This is the stationary half of a variable vacuum capacitor that must reach 500 pF and stand 15 kV peak. Heights are from its seat in the copper cup that holds it. The cup's floor has a flat seat for it, 70.6 mm across and 1 mm thick, with a 63 mm hole. The moving half has ten concentric cylinders at mean radii of 8.0 to 33.2 mm in steps of 2.8 mm, with walls tapering from 0.8 to 0.7 mm. Its tips come down to 4.0 mm and its base to 20.8 mm. Below the floor a tube of 30 mm bore is centred on the electrode. The vessel is pumped through this part, then closed with a 16 mm disc, 1.21 mm thick. Yearly need: 1,500.

Eleven cylinders at mean radii of 6.6 to 34.6 mm put a wall on both sides of each moving one, with a gap of about 0.65 mm: 15 kV gives 23 kV/mm. They are 16.8 mm high on a 2 mm base, so they overlap the moving ones by 14.8 mm and stop 2 mm short of their base.

The part is cold extruded in oxygen-free copper, which gives thin walls on one solid base without joints. The walls taper from 0.8 to 0.7 mm and have R0.6 roots so that they strip from the punch. The tips are rounded to R0.3 and electropolished, as a sharp edge would emit.

On the back, a 62.95 mm hub fills the cup's hole and a 29.9 mm stub centres the tube. An 8 mm port runs through the middle. Its 17 mm seat in the stub locates the disc and leaves a 4 mm wide sealing land.

The part in build123d (millimetres):

```python
"""Fixed electrode. Its hub closes the cup's floor, and the hollow stub on the hub centres the tube below."""

from build123d import *

DOWN = (Align.CENTER, Align.CENTER, Align.MAX)
EDGE = 0.3  # edge break
BRAZE_GAP = 0.1  # on a diameter
SLIP = 0.05  # play of turned registers
NECK_BORE = 30
SEAT_BORE = 63
SEAT_T = 1
PORT_D = 8
LID_SEAT_D = 17
ELECTRODE_D, CYLINDERS, GAP = 70, 21, 0.65
WALL_H, ROOT_W, TIP_W, ROOT_R, TIP_R = 16.8, 0.8, 0.7, 0.6, 0.3
BASE_T = 2
STUB_H = 3.5
SPACING = GAP + (ROOT_W + TIP_W) / 2
RADII = [(ELECTRODE_D - ROOT_W) / 2 - k * SPACING for k in range(CYLINDERS)]
FIXED_RADII = RADII[::2]
FIXED_BACK = SEAT_BORE - SLIP, SEAT_T, NECK_BORE - BRAZE_GAP, STUB_H  # diameter and height of the hub, and of the boss on it


def rims(part, z, *diameters):
    """The circular edges of those diameters at height z."""
    return [e for e in part.edges().filter_by(GeomType.CIRCLE)
            if abs(e.arc_center.Z - z) < 0.001 and any(abs(2 * e.radius - d) < 0.001 for d in diameters)]


def electrode_section(radii, height=WALL_H):
    """Tapered walls with round roots, which strip from the extrusion punch."""
    with BuildSketch() as s:
        Rectangle(radii[0] + ROOT_W / 2, BASE_T, align=Align.MIN)
        with Locations(*[(r, BASE_T) for r in radii]):
            Polygon((-ROOT_W / 2, 0), (ROOT_W / 2, 0), (TIP_W / 2, height), (-TIP_W / 2, height), align=None)
        fillet(s.vertices().group_by(Axis.Y)[1].filter_by_position(Axis.X, ROOT_W, radii[0]), ROOT_R)
    return s.sketch


def electrode(radii, hub_d, hub_h, boss_d, boss_h):
    """Concentric cylinders with rounded tips on a base, with two registers on its back."""
    section = electrode_section(radii)
    with BuildPart() as p:
        with BuildSketch(Plane.XZ) as s:
            add(section)
            fillet(s.vertices().group_by(Axis.Y)[-1], TIP_R)
        revolve()
        Cylinder(hub_d / 2, hub_h, align=DOWN)
        Cylinder(boss_d / 2, hub_h + boss_h, align=DOWN)
        chamfer(rims(p, -hub_h, hub_d) + rims(p, -hub_h - boss_h, boss_d), EDGE)
    return p.part


with BuildPart() as p:
    add(electrode(FIXED_RADII, *FIXED_BACK))
    with Locations(Pos(Z=-SEAT_T - STUB_H) * Rot(X=180)):
        CounterBoreHole(PORT_D / 2, LID_SEAT_D / 2, STUB_H)

result = p.part
```
